The front of a two-wheeled car slides on the floor, and this piece carries its right side. One is needed a year. All positions are from the floor under the middle of the axle.

- The scoop's side wall stands from 82 to 88 mm to the right. Its lower edge is 1.5 mm up from 128 to 164 mm ahead, and 4.5 mm up from 125 mm ahead rearward. Ahead of 164 mm it rises straight to 10 mm up at the wall's front end, 177 mm ahead.
- An M3 screw crosses the wall 15 mm up, 114 mm ahead. On the inner side it also holds the end of a crossbar.
- Balls of 38 mm roll inside the scoop, right up to the wall, and must not ride up on this piece.
- It carries about 1 N, slides in every direction as the car turns, and meets small steps head-on at 0.43 m/s.

The load is tiny, so the shape follows from sliding and from the one screw. I cut it from 1.5 mm 5052 sheet, bend toe and tab up, and paint it.

The sole is 23 mm wide, from 74 to 97 mm off the centre line, and fills the gap under the wall, which rests directly on it. A ball against the wall has its centre at 63 mm. At 1.5 mm height it reaches another 7.4 mm, to 70.4, so it misses the sole's edge by 3.6 mm. Only the risen toe touches such a ball as it rolls in, and nudges it inward.

From 167 mm ahead the toe rises at 30 degrees for 13 mm, with rounded corners, and climbs small steps.

The tab has to stand inside the wall, where the crossbar is. Its foot therefore passes under the wall behind the sole, where the edge is 4.5 mm up, and a neck joins the two. The tab is 20 mm wide and 24 mm high. One screw is enough, because the wall's edge on the sole stops the skid from turning.

The part in FreeCAD (millimetres):

```python
"""Right skid."""

import FreeCAD as App
import Part
from FreeCAD import Vector
from math import cos, radians, sin, tan

X = Vector(1, 0, 0)
Y = Vector(0, 1, 0)
SHEET = 1.5
M3_HOLE = 3.4
CASE_X = 80
CHASSIS_T = 2
CHEEK_X = CASE_X + CHASSIS_T
CHEEK_T = 6
SKID_X, SKID_REAR, SKID_KNEE, SKID_TOE, SKID_RISE = (74, 97), -126, -167, 13, 30
SKID_TAB, SKID_SCREW = (20, 24), (-114, 15)


def strip(start, corner, end, thickness):
    """Section of a bent strip whose middle runs through three points; its inner radius is one thickness."""
    radius = 1.5 * thickness
    u, v = (start - corner).normalize(), (end - corner).normalize()
    half = u.getAngle(v) / 2
    centre = corner + (u + v).normalize() * (radius / sin(half))
    # directions from the bend's centre to its two ends and its middle
    n1 = (corner + u * (radius / tan(half)) - centre).normalize()
    n2 = (corner + v * (radius / tan(half)) - centre).normalize()
    mid = (corner - centre).normalize()

    def side(offset):
        r = radius + offset
        return (start + n1 * offset, centre + n1 * r, centre + mid * r, centre + n2 * r, end + n2 * offset)

    a, b = side(thickness / 2), side(-thickness / 2)
    edges = [
        Part.LineSegment(a[0], a[1]).toShape(),
        Part.Arc(a[1], a[2], a[3]).toShape(),
        Part.LineSegment(a[3], a[4]).toShape(),
        Part.LineSegment(a[4], b[4]).toShape(),
        Part.LineSegment(b[4], b[3]).toShape(),
        Part.Arc(b[3], b[2], b[1]).toShape(),
        Part.LineSegment(b[1], b[0]).toShape(),
        Part.LineSegment(b[0], a[0]).toShape(),
    ]
    return Part.Face(Part.Wire(edges))


def make_left_skid():
    knee = Vector(SKID_X[0], SKID_KNEE, SHEET / 2)
    toe = knee + Vector(0, SKID_TOE * cos(radians(180 - SKID_RISE)), SKID_TOE * sin(radians(180 - SKID_RISE)))
    tab_x, heel_x = CHEEK_X - SHEET / 2, CHEEK_X + CHEEK_T + 2

    sole = strip(Vector(SKID_X[0], SKID_REAR, SHEET / 2), knee, toe, SHEET).extrude(X * (SKID_X[1] - SKID_X[0]))
    toe_corners = [e for e in sole.Edges if abs(e.Length - SHEET) < 0.01 and e.CenterOfMass.y < SKID_KNEE]
    sole = sole.makeFillet(6, toe_corners)

    tab_y = SKID_SCREW[0] - SKID_TAB[0] / 2
    tab = strip(
        Vector(tab_x, tab_y, SKID_TAB[1]), Vector(tab_x, tab_y, SHEET / 2), Vector(heel_x, tab_y, SHEET / 2), SHEET
    ).extrude(Y * SKID_TAB[0])
    tab_corners = [
        e for e in tab.Edges if abs(e.Length - SHEET) < 0.01 and abs(e.CenterOfMass.z - SKID_TAB[1]) < 0.01
    ]
    tab = tab.makeFillet(4, tab_corners)

    # neck between sole and tab
    neck = Part.makeBox(
        heel_x - CHEEK_X - SHEET, SKID_TAB[0], SHEET, Vector(CHEEK_X + SHEET, SKID_REAR, 0)
    )
    hole = Part.makeCylinder(M3_HOLE / 2, 2 * SHEET, Vector(CHEEK_X + SHEET / 2, *SKID_SCREW), -X)
    return sole.multiFuse([neck, tab]).removeSplitter().cut(hole)


result = make_left_skid().mirror(Vector(0, 0, 0), X)
Part.show(result)
```
